Core of a two-wheel drive unit; 150 a year. Datum: unit centre, x along the axle, z from the ground.

A fixed 20 mm axle lies at z = 75; each wheel, at x = ±180, carries up to 365 N. Two gearmotors with 90 mm square faces sit inside on slides that bear at x = ±110, shafts at y = +81 on the +x side and -81 on the other. Each moves from 1 mm inward to 6 mm outward to tension its chain. Shaft bosses are 40 mm and end within the slides, at x = ±109; screw heads are 10 mm. M8 screws clamp each slide from above.

Two pin lugs are welded on top, feet at z = 138, y = ±51 to ±61; the unit rocks with them, 3 degrees each way about their pin at z = 155. Sleeves of 40 mm reach down to z = 134 at x = ±70 and don't rock. Motor plugs, 23 mm over corners, must pass the top through bushings for a 30 mm hole. Sprockets start at x = ±117. Motors need air.

The bracket also carries the following on its +x side, and the same again half a turn round z. A tab on the slide, 20 mm wide, rises through the top at x = 64, beyond y = 92; its jack screw pushes on a stop welded to the top at y = 77 to 82. A rubber buffer screws into the top at (66, -42), M6, and a chain guard at (100, 74) and (100, 104), M4. The wall takes a chain pan at y = -38 and 2, z = 34, M4, and the cable adjuster of the other motor's brake at y = -103, z = 115, M6.

Two walls and a top are what the neighbours ask for, so I fold a channel from 5 mm S235: 220 mm inside, 236 mm long, from z = 25 to 138. The walls end at x = 115, clear of the sprockets.

Shafts and screws move in slots 7 mm longer than they are wide: 40 mm round the shaft, 11.5 mm for the screw heads, 9 mm for the clamps. The sleeves get 46 mm holes, so the bracket can rock round them. Windows in each wall and in the top let air through.

Those openings set the thickness. On the centre line about 144 mm of the top remain. If it carried the wheels alone, 365 × 180 = 66 N m gives 110 MPa; the axle takes part of that.

The pin lugs and jack stops are welded on after folding. Folding scatters by tenths and welding pulls, so the two axle holes are reamed after both, in one jig, and so are the bores of the pin lugs, in line with each other. The four M4 holes for the chain guards start 3 mm from the bends, which would pull them oval, so they too are drilled and tapped after folding. Only then is the piece zinc plated, with the fits masked.

The model, in FreeCAD:

```python
"""Motor bracket."""

import math
import FreeCAD as App
import Part
from FreeCAD import Vector

CLEAR = {3: 3.4, 4: 4.5, 5: 5.5, 6: 6.6, 8: 9, 10: 11}  # ISO 273 clearance holes
MOTOR_LEAD_HOLE = 30  # the motor's plug, 22.6 over its corners, passes the bushing's bore of 27
WHEEL_D = 150
AXLE_Z = WHEEL_D / 2
AXLE_D = 20
CHAIN_PITCH = 9.525
TEETH = 17
LINKS = 34
CHAIN_C = (LINKS - TEETH) / 2 * CHAIN_PITCH
SHAFT_OFFSET = 18
PILOT_D = 40
GEAR_PCD = 104
GEAR_BOLT = GEAR_PCD / 2 * math.sin(math.pi / 4)
GEAR_BOLTS = [(CHAIN_C - SHAFT_OFFSET + i * GEAR_BOLT, j * GEAR_BOLT) for i in (1, -1) for j in (1, -1)]  # (y, z) from the axle
CRADLE_T, CRADLE_X, CRADLE_L, CRADLE_Z = 5, 110, 236, (25, 138)  # CRADLE_X: inner faces
TAKE_UP = (-1, 6)  # the motor's travel from a new chain's centres; a chain worn by 3% takes 4.9
SLIDE_FLANGE = ((33, 80), (26, 92))
SLIDE_SCREWS, HEAD_WAY = [(43, 82), (85, 82)], 11.5  # a straight key reaches them from above; HEAD_WAY: slots for the heads of the gearhead's screws
JACK_AT = (64, 82, 147)
JACK_TAB_W = 20
POST_X, POST_WAY, GLAND_AT = 70, 46, (12, 88)
LEVER_R = 56
LEVER_ANGLE = 45
LEVER_EYE = (CHAIN_C - SHAFT_OFFSET + LEVER_R * math.cos(math.radians(LEVER_ANGLE)), LEVER_R * math.sin(math.radians(LEVER_ANGLE)))  # (y, z) from the axle
GUARD_SCREWS = [(100, 74), (100, 104)]
PAN_SCREWS = [(-38, 34), (2, 34)]
BUFFER_AT = (66, -42)

t, x, (low, top) = CRADLE_T, CRADLE_X + CRADLE_T / 2, CRADLE_Z
travel, shift = TAKE_UP[1] - TAKE_UP[0], sum(TAKE_UP) / 2


def arch(half_width, bottom, height, length, radius):
    """Block along y, centred on x and y, with its two upper long edges rounded."""
    block = Part.makeBox(2 * half_width, length, height - bottom, Vector(-half_width, -length / 2, bottom))
    edges = [e for e in block.Edges if e.BoundBox.YLength > length / 2 and e.CenterOfMass.z > height - 1]
    return block.makeFillet(radius, edges)


def hole(u, v, d):
    """Cutter for a round hole, through a sheet centred on z = 0."""
    return Part.makeCylinder(d / 2, 2 * t, Vector(u, v, -t))


def slot(u, v, length, d, rotation=0):
    """Cutter for a slot; length is between the centres of its ends."""
    a, r = length / 2, d / 2
    wire = Part.Wire([
        Part.LineSegment(Vector(-a, -r, -t), Vector(a, -r, -t)).toShape(),
        Part.Arc(Vector(a, -r, -t), Vector(a + r, 0, -t), Vector(a, r, -t)).toShape(),
        Part.LineSegment(Vector(a, r, -t), Vector(-a, r, -t)).toShape(),
        Part.Arc(Vector(-a, r, -t), Vector(-a - r, 0, -t), Vector(-a, -r, -t)).toShape(),
    ])
    cutter = Part.Face(wire).extrude(Vector(0, 0, 2 * t))
    cutter.rotate(Vector(0, 0, 0), Vector(0, 0, 1), rotation)
    cutter.translate(Vector(u, v, 0))
    return cutter


def window(u, v, width, height, radius):
    """Cutter for a rectangle with rounded corners, centred on (u, v)."""
    block = Part.makeBox(width, height, 2 * t, Vector(u - width / 2, v - height / 2, -t))
    return block.makeFillet(radius, [e for e in block.Edges if e.BoundBox.ZLength > t])


# each bend has an inside radius of one thickness
bracket = arch(CRADLE_X + t, low, top, CRADLE_L, 2 * t).cut(arch(CRADLE_X, low - t, top - t, CRADLE_L + 2 * t, t))

# side, (y, z) from the axle
side = [hole(0, 0, AXLE_D)]
side.append(slot(CHAIN_C + shift, 0, travel, PILOT_D))  # the gearhead's shaft and screws move in these slots
side += [slot(y + shift, z, travel, HEAD_WAY) for y, z in GEAR_BOLTS]
side += [hole(y, z - AXLE_Z, 4) for y, z in PAN_SCREWS]  # M4
side.append(hole(-LEVER_EYE[0], LEVER_EYE[1], 6))  # M6, for the adjuster of the other brake's cable
side.append(window(-81, 0, 44, 66, 12))  # air to the other motor

# top, (x, y)
deck = [hole(POST_X, 0, POST_WAY), hole(*GLAND_AT, MOTOR_LEAD_HOLE)]
deck += [slot(u, v + shift, travel, CLEAR[8], rotation=90) for u, v in SLIDE_SCREWS]
deck.append(window(JACK_AT[0], SLIDE_FLANGE[1][1] + TAKE_UP[0] + CRADLE_L / 2, JACK_TAB_W + 4, CRADLE_L, 3))  # the slide's tab rises here
deck.append(hole(*BUFFER_AT, 6))  # M6
deck += [hole(u, v, 4) for u, v in GUARD_SCREWS]  # M4
deck.append(window(-52, 86, 64, 32, 10))
deck.append(window(0, 20, 64, 28, 10))

# the side's x, y and z point along y, z and x
on_side = App.Placement(Vector(x, 0, AXLE_Z), App.Rotation(Vector(1, 1, 1), 120))
on_top = App.Placement(Vector(0, 0, top - t / 2), App.Rotation())
cutters = [c.transformed(on_side.toMatrix()) for c in side] + [c.transformed(on_top.toMatrix()) for c in deck]
# both halves are alike, half a turn apart
cutters += [c.rotated(Vector(0, 0, 0), Vector(0, 0, 1), 180) for c in cutters]

result = bracket.cut(cutters).removeSplitter()
Part.show(result)
```
